Behind a steel lid on a robot's frame lies the plug of a backup battery, which a fitter must reach without taking the lid off. The lid has an opening for it, 32 by 62 mm with 8 mm corners. Around it are four M4 threads, 42 by 72 mm apart and centred on the opening. What we need is the cover, 400 a year. It presses on a flat rubber gasket of its own outline, keeps sawdust out, and is opened every few years with a hex key.

A flat plate is enough, since the lid is flat and nothing has to fit underneath. It is laser-cut from 3 mm mild steel and painted, with no bends or threads.

The outline is 56 by 86 mm. That leaves the gasket a band 12 mm wide around the opening, and 7 mm from each screw's centre to the edge. The four holes are 4.5 mm, so the screws still start when gasket and cover lie slightly off. Corners of 5 mm keep the edge from catching sleeves. Hinges or quick catches would save a minute each time the plug is reached, which is too rare to pay for them. The battery itself is 36 mm thick and does not pass the opening, so it is changed with the lid off.

The part in FreeCAD (millimetres):

```python
"""Hatch, drawn in its place on the robot's frame: the opening's centre is at x = 259, z = 525, the cover's underside at y = 253.8, and its outside faces +y."""

import FreeCAD as App
import Part
from FreeCAD import Vector

GASKET_SEATED = 0.8
CLEARANCE = {3: 3.4, 4: 4.5, 5: 5.5, 6: 6.6, 8: 9, 10: 11, 12: 13.5, 16: 17.5, 20: 22, 24: 26}


def grid(us, vs, spot=(0, 0)):
    return [(spot[0] + u, spot[1] + v) for u in us for v in vs]


SHEET = 3
POD_FACE = 250
HATCH_SPOT, HATCH = (259, 525), (231, 287, 482, 568, 5)  # over the battery's plug
HATCH_BOLT = 4
HATCH_HEAD = POD_FACE + 2 * SHEET + GASKET_SEATED
HATCH_BOLTS = grid((-21, 21), (-36, 36), HATCH_SPOT)

level = HATCH_HEAD - SHEET
x0, x1, z0, z1, r = HATCH

blank = Part.makeBox(x1 - x0, SHEET, z1 - z0, Vector(x0, level, z0))
corners = [e for e in blank.Edges if e.BoundBox.YLength > SHEET / 2]
blank = blank.makeFillet(r, corners)

holes = [
    Part.makeCylinder(CLEARANCE[HATCH_BOLT] / 2, SHEET + 2, Vector(x, level - 1, z), Vector(0, 1, 0))
    for x, z in HATCH_BOLTS
]
hatch = blank.cut(holes)

result = hatch
Part.show(result)
```
